A 150 kg indoor cleaning robot rolls on three bought swivel castors, and we need the piece that joins each one to the robot's steel floor plate. The castor has a 104 mm square top plate, 4 mm thick, with four holes for M8 screws on an 88 mm square; its top face lies 108 mm above the floor. The floor plate is 5 mm thick, its underside is at 116 mm, and it has 9 mm holes above the castor's. M8 × 16 screws come from below and may not stand out above the floor plate. Dropping off a door sill gives an upward shock of about 2.4 kN, 30 mm off the swivel axis. We need 900 a year.

The neighbours leave 116 − 108 = 8 mm, so the pad is 8 mm S235 plate, laser-cut and welded under the floor plate. Its four M8 threads are then one diameter deep, and a worn castor can be changed from below without reaching a nut inside the robot. The screw passes 4 mm of castor plate and 8 mm of pad, and ends 1 mm below the floor plate's upper face.

The shock acts 30 mm from the axis, well inside the castor's 52 mm half width, so it presses the plates together and hardly pulls on the screws. The pad is 112 mm square with 10 mm corners. It stands out 4 mm round the castor's plate, and 8 mm of metal remains between thread and edge. A 60 mm hole in the middle saves about 0.18 kg. The pad is tumbled before welding to take off sharp edges, then coated with the frame.

CAD program (build123d, mm):

```python
"""Castor pad. z = 0 is its underside, which lies on the castor's top face, 108 above the floor; z points up, along the swivel axis."""

from build123d import *

SIDES = (-1, 1)
BASE_Z = 116
CASTOR_H = 108
CASTOR_PLATE = 104
CASTOR_HOLES = 88
STANDING = (Align.CENTER, Align.CENTER, Align.MIN)


def above(places, height):
    return [at * Pos(0, 0, height) for at in places]


def corners(width, height):
    return [Pos(x * width / 2, y * height / 2) for x in SIDES for y in SIDES]


def rod(diameter, low, high, places=(Pos(),), mode=Mode.ADD):
    """A round boss from low to high along z at each place, on the part being built."""
    with Locations(*above(places, low)):
        Cylinder(diameter / 2, high - low, align=STANDING, mode=mode)


def bore(diameter, low, high, places=(Pos(),)):
    rod(diameter, low, high, places, Mode.SUBTRACT)


def pad(size, low, high, places=(Pos(),), mode=Mode.ADD):
    """A block of size (width, height, corner radius) from low to high along z at each place."""
    with BuildSketch(*above(places, low)) as outline:
        RectangleRounded(*size) if size[2] else Rectangle(*size[:2])
    extrude(outline.sketch, high - low, mode=mode)


with BuildPart() as plate:
    pad((CASTOR_PLATE + 8, CASTOR_PLATE + 8, 10), 0, BASE_Z - CASTOR_H)
    bore(60, 0, BASE_Z - CASTOR_H)
    bore(8, 0, BASE_Z - CASTOR_H, corners(CASTOR_HOLES, CASTOR_HOLES))

result = plate.part
```
